Between a welded steel pedestal and a robot arm there must be one true mounting face. Take that face as the datum, with the arm's axis at its centre.

- The arm's foot is 200 mm across. Eight M10 screws on a 170 mm circle, the first on the +x axis, reach 16 mm below the face.
- An 8 mm dowel sits at 292.5° and a pin with a 6 mm shank at 112.5°, both 80 mm from the axis and pressed into this part.
- The pedestal ends in a 226 mm square steel plate with a 120 mm hole.
- A cabinet top surrounds the part with 197 mm holes. Its metal lies from 2 to 10.25 mm below the face and must carry no load. A foam seal goes between it and the pedestal plate.
- Cable slack hangs through the middle, at least 92 mm clear.
- Load: 300 N m tilting with the arm held stretched out, and 420 N m at the peak, when the shoulder's drive speeds it up.
- 120 a year.

The part must be welded to a steel pedestal, so it is S235. It is a plain ring, turned 20 mm thick and drilled in a jig. Welding pulls it out of flat, so only afterwards, on the welded pedestal, is its face milled down to 18 mm and are the dowel holes reamed.

It is 18 mm thick. That gives the M10 screws their full 16 mm of thread, and leaves 7.75 mm between the pedestal plate and the cabinet's underside for the foam. The outside is 192 mm, which clears the 197 mm holes by 2.5 mm all round, so the arm's load goes past the cabinet. The 130 mm bore leaves the cable way open and still keeps 15 mm of metal inside the screw threads.

The dowel holes are 0.02 mm under size for a press fit and go right through. The top stays bare: paint under a bolted joint would creep and loosen the screws.

The model, in build123d:

```python
"""Base pad. Welded on the pedestal's plate. Its faced top, Z = 0, is left bare and takes the arm's screws and dowels, clear of the cabinet's top"""

from build123d import *

REAMED = 0.02
LEAD = 0.5  # lead-in chamfer
BELOW = (Align.CENTER, Align.CENTER, Align.MAX)
UP = (0, 0, 1)
RIGHT = (1, 0, 0)
BASE_PCD = 170
BASE_DOWEL = 80
BASE_DOWEL_D = 8
DIAMOND_SHANK = 6
BASE_CLOCK = 202.5  # degrees by which the arm's foot is turned about Z
BASE_PAD_D = 192
BASE_PAD_T = 18


def half_section(*corners):
    """Half the section of a round piece, from corners (diameter, z); a third number chamfers that corner."""
    points = [Vector(c[0] / 2, c[1]) for c in corners]
    outline = []
    for k, corner in enumerate(corners):
        neighbours = (points[k - 1], points[(k + 1) % len(points)])
        outline += [points[k] + (n - points[k]).normalized() * corner[2] for n in neighbours] if corner[2:] else [points[k]]
    with BuildSketch(Plane.XZ) as section:
        with BuildLine():
            Polyline(*outline, close=True)
        make_face()
    return section.sketch


def ring_section(bore, outside, z0, z1, edge=0):
    broken = (edge,) if edge else ()
    return half_section((bore, z0), (outside, z0, *broken), (outside, z1, *broken), (bore, z1))


def facing(point, way, x=None):
    """A place at a point whose Z looks that way."""
    return Plane(point, x_dir=x, z_dir=way).location


def circle_of(pcd, count, z=0, start=0, way=UP):
    """Places on a bolt circle."""
    return [Rot(0, 0, start + 360 * k / count) * facing((pcd / 2, 0, z), way, RIGHT) for k in range(count)]


def within(frame, places):
    return [frame * place for place in places]


def drill(places, d, depth, start=0.25):
    """Holes that enter at these places, against their Z."""
    with Locations(*[place * Pos(0, 0, start) for place in places]):
        Cylinder(d / 2, depth + start, align=BELOW, mode=Mode.SUBTRACT)


def base_dowels(z, way):
    return circle_of(2 * BASE_DOWEL, 2, z, 90, way)


def base_bolts(z):
    return circle_of(BASE_PCD, 8, z, BASE_CLOCK + 22.5)


with BuildPart() as pad:
    revolve(ring_section(130, BASE_PAD_D, -BASE_PAD_T, 0, LEAD), Axis.Z)
    drill(base_bolts(0), 10, BASE_PAD_T)
    for place, d in zip(within(Rot(0, 0, BASE_CLOCK), base_dowels(0, UP)), (BASE_DOWEL_D, DIAMOND_SHANK)):
        drill([place], d - REAMED, BASE_PAD_T)

result = pad.part
```
